Please design the end cover for a robot's large joint motor. It closes the case, carries the driver board on its inside and gets rid of the board's heat. Take the case's rear face as zero.

The case is 98 mm outside and 85 mm inside, with eight 3.4 mm screw holes on a 91.5 mm circle, the first at 22.5°. The ring-shaped board is 59 mm across with a 15 mm hole. It sits on a 0.5 mm thermal pad and has three M2.5 × 6 screws on a 52 mm circle, the first at 90°. A 13 mm cable tube turns on the axis and ends 3 mm behind the case face. A 13 × 19 × 3 lip seal must run on it to keep out dust.

The outer skin is 12 mm behind the case face, and the screw heads need 3 mm of that. We make 300 a year.

The cover is the board's heat sink, so it is solid aluminium. 6061 conducts heat well and the mechanical load is small. It is turned from both sides, then drilled and tapped.

The disc is 98 × 5 mm. With 3 mm screw heads it uses 8 of the 12 mm available. A spigot 1 mm deep and 84.97 mm across centres it in the case, so the seal runs true on the tube.

The spigot's face is flat, and the thermal pad lies on it everywhere outside the seal. That makes the metal 6 mm thick there. The three M2.5 threads go right through, and the screws get 3.9 mm of grip after pad and board.

The seal presses into a 19 mm seat, 3 mm deep, from the inside. Behind it the bore narrows to 14 mm. That backs the seal and still leaves 0.5 mm all round the turning tube.

CAD program (CadQuery, mm):

```python
"""Rotary cover L. The case's rear face lies at z = -106, and the cover's outside looks toward -z."""

import cadquery as cq

CLEARANCE = {3: 3.4}
LEAD_IN = 0.5
SLIP = 0.03
across, length, stator, tube = 98, 111, 85, 13
COVER_T = 5
SEAL_SECTION = 3
board_circle, board_screw = 52, 2.5

floor = length - COVER_T - 1
seal = tube + 2 * SEAL_SECTION

cover = (
    cq.Workplane("XY", origin=(0, 0, -length))
    .circle(across / 2)
    .extrude(COVER_T)
    .faces(">Z")
    .workplane()
    .circle((stator - SLIP) / 2)
    .extrude(length - COVER_T - floor)
    .faces(">Z")
    .workplane()
    .cboreHole(tube + 1, seal, SEAL_SECTION)
)
cover = cover.faces(">Z").edges().chamfer(0.3)
cover = cover.faces("<Z").edges().chamfer(LEAD_IN)

case_holes = (
    cq.Workplane("XY", origin=(0, 0, -length))
    .polarArray((across + stator) / 4, 22.5, 360, 8)
    .circle(CLEARANCE[3] / 2)
    .extrude(COVER_T)
)
board_holes = (
    cq.Workplane("XY", origin=(0, 0, -length))
    .polarArray(board_circle / 2, 90, 360, 3)
    .circle(board_screw / 2)
    .extrude(length - floor)
)

result = cover.cut(case_holes).cut(board_holes)
```
